Instruments and power supplies for a vacuum coater sit in a welded steel rack with four uprights. This one is the rear upright on the outer side, 12 a year.

Heights start at the base plate's top, where the post stands. The rack's top sheet lies on it at 1,717 mm. Rails of 38 mm square tube meet its front face at bottom and top, and a sill of the same tube meets its inner face at the bottom. Angle runners for two 28 kg supplies lie on the inner face, with their tops at 339 and 517 mm. The rear door's latch hooks behind the front face at 917 mm, 38 mm from the rack's rear. The left and right posts must stay 486 mm apart.

The rack weighs 160 kg. Count a quarter of that on this post, doubled for jolts in rolling: 0.8 kN. Dry room air.

With only 0.8 kN to carry, the post can be light. I chose 38 x 38 mm box tube with a 2 mm wall, in S235. At its weakest section that gives 800/273 = 3 MPa, and as a column 1,717 mm long it would buckle only at about 42 kN.

The outside size follows the neighbours. At 38 mm the rails and the sill meet it at full width, and the latch finds the front face where it expects it. The flat inner side takes the runners.

The tube is sawn to length, welded into the rack and powder coated with it. No part of it needs machining except one hole. Base plate and top sheet close both ends, so a 4 mm vent lets the air out while the rack is welded and the coating is baked. It sits in the front wall 60 mm up, clear of the bottom rail, which covers the first 38 mm of that face.

The part in CadQuery (millimetres):

```python
"""Rack rear post."""

import cadquery as cq

TUBE = 50
VENT, VENT_AT = 4, 60  # in each tube that is welded shut
RACK_Z = (128, 1847)
RACK_POST, RACK_WALL, RACK_TOP_T = 38, 2, 2
HEADER_Z = (1764, RACK_Z[1] - RACK_TOP_T)


def pad(w, h, r, length):
    """Extrudes a rectangle with rounded corners."""
    return cq.Workplane("XY").rect(w, h).extrude(length).edges("|Z").fillet(r)


def box_tube(w, h, wall, length):
    """Along z from 0."""
    outer = pad(w, h, 1.5 * wall, length)
    return outer.cut(pad(w - 2 * wall, h - 2 * wall, 0.5 * wall, length))


blank = box_tube(RACK_POST, RACK_POST, RACK_WALL, HEADER_Z[1] - RACK_Z[0])
vent = cq.Workplane("YZ", origin=(0, 0, VENT_AT)).circle(VENT / 2).extrude(TUBE)

result = blank.cut(vent)
```
